Background: below a field robot's frame hang two uprights of 30 x 30 mm slotted profile. Each carries a bearing block for the drive shaft on one side. This part goes on the opposite side, under the heads of the screws that hold the block.

What it has to do:
- Spread the force of two M6 button-head screws (heads 10.5 mm across) over a face with an 8.2 mm wide slot down its middle.
- The screws pass through the upright on the slot's centre line, 24 mm apart. The lower one is 8 mm above the upright's lower end, where a plastic cap sits.
- Each is tightened to 3 N m, about 2.5 kN.
- The screws are 45 mm long, and the block on the far side needs 9 mm of their thread.
- Splashes and dust.

Two a year.

A bare 10.5 mm head would hold on little more than 1 mm of slot lip at each side, so a plate has to bridge the slot. Its thickness follows from the screws: 45 − 30 − 9 = 6 mm.

That is also strong enough. Each screw bends the plate across the slot with 2,500 N × 8.2 mm / 4 = 5.1 N m. About 20 mm of plate shares this, less the 6.6 mm hole, so the stress is 5,100 / (13.4 × 6² / 6) = 63 MPa. In 6061-T6 that leaves a wide margin; at half the thickness it would be four times as much, close to yield.

The plate is 30 mm wide, like the upright, and 40 mm high, so it ends level with the upright and leaves the cap free. Two 6.6 mm holes lie 24 mm apart. It is a flat outline with 2 mm corners, so the laser finishes it in one cut.

The model, in FreeCAD:

```python
"""Backing plate."""

import FreeCAD as App
import Part
from FreeCAD import Vector

PROFILE = 30
PROFILE_R = 2
CLEAR = {2.5: 2.9, 3: 3.4, 4: 4.5, 5: 5.5, 6: 6.6, 8: 9}
BLOCK_H = 40
BLOCK_SCREWS = 12
BACKING_T = 6  # plate that bridges the hanger's slot under the screw heads

plate = Part.makeBox(PROFILE, BLOCK_H, BACKING_T, Vector(-PROFILE / 2, -BLOCK_H / 2, 0))
corners = [
    e for e in plate.Edges
    if e.BoundBox.ZLength > BACKING_T / 2
]
plate = plate.makeFillet(PROFILE_R, corners)

for y in (-BLOCK_SCREWS, BLOCK_SCREWS):
    plate = plate.cut(Part.makeCylinder(CLEAR[6] / 2, BACKING_T, Vector(0, y, 0)))

result = plate
Part.show(result)
```
